- Keeps a toothed pulley and a ball bearing apart on a drive axle, and passes on the clamping force of the nut at the axle's end.
- The axle is 12 mm in diameter there.
- Pulley end face to bearing face: 6 mm.
- The bearing is a 6001: inner ring 17.1 mm outside, outer ring fixed in the frame. Only the inner ring may be touched.
- Clamped by an M8 nut; it turns with the axle at up to about 50 rpm.
- Under a cover, mostly dry.
- 1,000 a year.

The force of an M8 nut goes through this ring, and its length sets how far the bearing's inner ring sits from the pulley, which rests against a shoulder on the axle, so it is steel with two parallel faces: C45, turned and drilled from bar, the second face cut in a collet.

The outside is 16 mm, 1.1 mm less than the inner ring, so it can't rub on the outer ring. The bore is 12.2 mm, which slides over the journal without needing a fit. That leaves a face of π/4 × (16² − 12.2²) = 84 mm² before chamfers. Even 10 kN from the nut would press it with only about 120 MPa.

The length is 6 mm. Chamfers of 0.3 mm on the outer edges keep burrs off the bearing's face.

CAD program (OpenSCAD, mm):

```openscad
// Short spacer.

$fn = 96;

eps = 0.01;

SPACER_BORE = 12.2;
BEARING_X = [60, 153];
BELT_W = 16;
BELT_X = 136.5;
PULLEY_HUB = 8;
PULLEY_FLANGE = 1.5;
PULLEY_FACE = BELT_W + 2;
PULLEY_L = PULLEY_HUB + PULLEY_FACE + 2 * PULLEY_FLANGE;
AXLE_PULLEY_X = BELT_X - (PULLEY_L + PULLEY_HUB) / 2;  // the end of its hub

outside = 16;
bore = SPACER_BORE;
length = BEARING_X[1] - AXLE_PULLEY_X - PULLEY_L;
lead = 0.3;

// A round pin along z, chamfered at both ends.
module pin(d, length, lead = 0.4) {
    rotate_extrude()
        polygon([
            [0, 0],
            [d / 2 - lead, 0],
            [d / 2, lead],
            [d / 2, length - lead],
            [d / 2 - lead, length],
            [0, length]
        ]);
}

difference() {
    pin(outside, length, lead);
    translate([0, 0, -eps])
        cylinder(d = bore, h = length + 2 * eps);
}
```
